- Job: spread heat from four power transistors on a battery board and cover the electronics. Still air at 40 °C, about 2.6 W in all, shared with a second plate.
- Datum: the board's front left corner, x right, y back. The board is 52 x 63 mm; overhang up to 1 mm. The plate's underside sits 3.7 mm above the board, with 4 mm of room from there up.
- Four brass posts at (2.7, 60), (49.3, 44.8), (2.7, 12.7), (49.3, 2.8) carry it. Each has a toothed head, 3.7 mm over the tips and 0.4 mm high, then a groove 2.7 mm in diameter and 0.7 mm wide, then a 2.95 mm shank. Heads end flush and must not turn.
- Sockets 5.8 mm tall pass it: x 8.5–40.3, y 0–7.9; x 0.9–8.7, y 19.2–31; x 43.4–51.2, y 32.4–40.2.
- Power leads, 4.6 mm thick, rise at (48.1, 59.1) and (3.9, 50.9).
- Transistors: x 12.8–37.2, y 41–62.
- No metal over the antenna: x above 46, y 7–30.
- 100,000 a year.

The plate must conduct heat, yet be soft enough for brass heads to sink in. Aluminium 5052-H32 does both, and 1.5 mm holds the head, the groove and 0.4 mm of shank.

At 100,000 a year it is stamped: holes first, since they lie near the edge, then the outline. It is anodised before the posts go in.

- **Post seats:** 3 mm holes. Each head displaces about 1.0 mm³ of metal, and the groove takes 0.94 mm³, so it fills. The toothed seat stops the post turning. Only 0.85 mm of metal is left between the tooth tips and the nearest edge, and 0.45 mm at the outer face, where the edge is rounded; that is the tight spot. A close-fitting nest must back the edge there while the posts are pressed in, or the wall bulges outward and the groove stays partly empty.
- **Outline:** it keeps the board's 52 x 63 mm extent for cooling area and is cut back only where needed. At least 1 mm is left round the sockets and 3.3 mm round the leads. The antenna opening starts at x = 45.3.
- **Edges:** the upper ones are rounded by 0.4 mm and face the leads. Corners have radii of 1.5 to 3 mm, which suits the die.

The model, in CadQuery:

```python
"""Top plate. The blank as the standoffs leave it: sunk under their heads, and closed into their grooves.

x and y count from the board's front left corner; z = 0 is the plate's underside, 3.7 mm above the board.
"""

import math

import cadquery as cq

WIDTH = 52
LENGTH = 63
POSTS = [(2.7, 60), (49.3, 44.8), (2.7, 12.7), (49.3, 2.8)]
PLATE_T = 1.5
DIE_ROLL, ANTENNA_X, ANTENNA_Y = 0.4, 45.3, 6.6
TOP_OUTLINE = [
    (0, LENGTH, 3), (0, 56.7, 2.5), (9.5, 56.7, 1.5), (9.5, 44.7, 1.5), (0, 44.7, 2),  # round the C- lead
    (0, 32.7, 2), (11, 32.7, 2), (11, 17.2, 2), (0, 17.2, 2.5),  # round the serial socket
    (0, 9.2, 2.5), (41.4, 9.2, 1.5), (41.4, 0, 2), (WIDTH, 0, 1.5),  # round the balance socket
    (WIDTH, ANTENNA_Y, 1.5), (ANTENNA_X, ANTENNA_Y, 2), (ANTENNA_X, 30.4, 2),  # beside the antenna
    (41.4, 30.4, 1.5), (41.4, 41.9, 2), (WIDTH, 41.9, 2),  # round the probe socket
    (WIDTH, 53, 2), (42.3, 53, 2), (42.3, LENGTH, 1.5)]  # round the B- lead
KNURL_D, KNURL_ROOT, KNURL_TEETH = 3.7, 3.3, 20
KNURL_H, GROOVE_D, GROOVE_W = 0.4, 2.7, 0.7
POST_HOLE = 3


def make_sheet(corners, thickness):
    sheet = cq.Workplane("XY").polyline([(x, y) for x, y, _ in corners]).close().extrude(thickness)
    for x, y, radius in corners:
        corner = cq.selectors.NearestToPointSelector((x, y, thickness / 2))
        sheet = sheet.edges("|Z").edges(corner).fillet(radius)
    return sheet


def make_knurl():
    points = []
    for k in range(2 * KNURL_TEETH):
        radius = (KNURL_D, KNURL_ROOT)[k % 2] / 2
        angle = math.radians(k * 180 / KNURL_TEETH)
        points.append((radius * math.cos(angle), radius * math.sin(angle)))
    return cq.Workplane("XY").polyline(points).close().extrude(-KNURL_H)


def make_top_blank():
    return (
        make_sheet(TOP_OUTLINE, PLATE_T)
        .edges(">Z").fillet(DIE_ROLL)
        .faces(">Z").workplane(origin=(0, 0, 0))
        .pushPoints(POSTS).hole(POST_HOLE)
    )


knurl = make_knurl().val()
knurls = (
    cq.Workplane("XY", origin=(0, 0, PLATE_T))
    .pushPoints(POSTS)
    .eachpoint(lambda loc: knurl.moved(loc), useLocalCoordinates=True)
)
grooves = (
    cq.Workplane("XY", origin=(0, 0, PLATE_T - KNURL_H))
    .pushPoints(POSTS)
    .circle(POST_HOLE / 2)
    .circle(GROOVE_D / 2)
    .extrude(-GROOVE_W)
)

result = make_top_blank().cut(knurls).union(grooves)
```
